A transformer's tank is filled through a short pipe on its lid. In service the pipe carries a combined level indicator and pressure relief valve.

- The lid is 8 mm steel plate with a 50 mm hole, and the pipe stands upright over it.
- The valve's seat is 220 mm above the lid.
- The valve has an M52 x 2 male thread, 18 mm long, and seals under its shoulder on the pipe's end. It weighs 0.9 kg.
- The valve lifts at 35 kPa. Up to then neither end may leak warm mineral oil.
- The pipe must not narrow the lid's hole.
- One per transformer, 300 a year.

I start from the valve's thread. M52 x 2 needs a core of about 50 mm, which is also the size of the lid's hole. A tube of 60 mm outside and 50 mm bore therefore takes the thread without being bored first, and oil meets no step at the lid.

The thread leaves 4 mm of wall behind it. Pressure asks for far less: 0.035 MPa x 52 / (2 x 4) is 0.23 MPa. The wall is there for the thread and the weld.

The thread runs 24 mm deep for a stem of 18 mm, so the valve's shoulder comes down on the end face before the thread runs out. That face is turned square in the same chucking, which gives the seal a true seat.

S235 welds readily to the steel lid. At 300 a year, tube that is faced to 220 mm and threaded on a lathe needs no special tools.

The model, in CadQuery:

```python
"""Filler pipe."""

import cadquery as cq

FILLER_H = 220
FILLER_D, FILLER_BORE, FILLER_THREAD, FILLER_THREAD_L = 60, 50, 52, 24


result = (
    cq.Workplane("XY")
    .circle(FILLER_D / 2)
    .circle(FILLER_BORE / 2)
    .extrude(FILLER_H)
    .faces(">Z")
    .workplane(origin=(0, 0, FILLER_H))
    .hole(FILLER_THREAD, FILLER_THREAD_L)
)
```
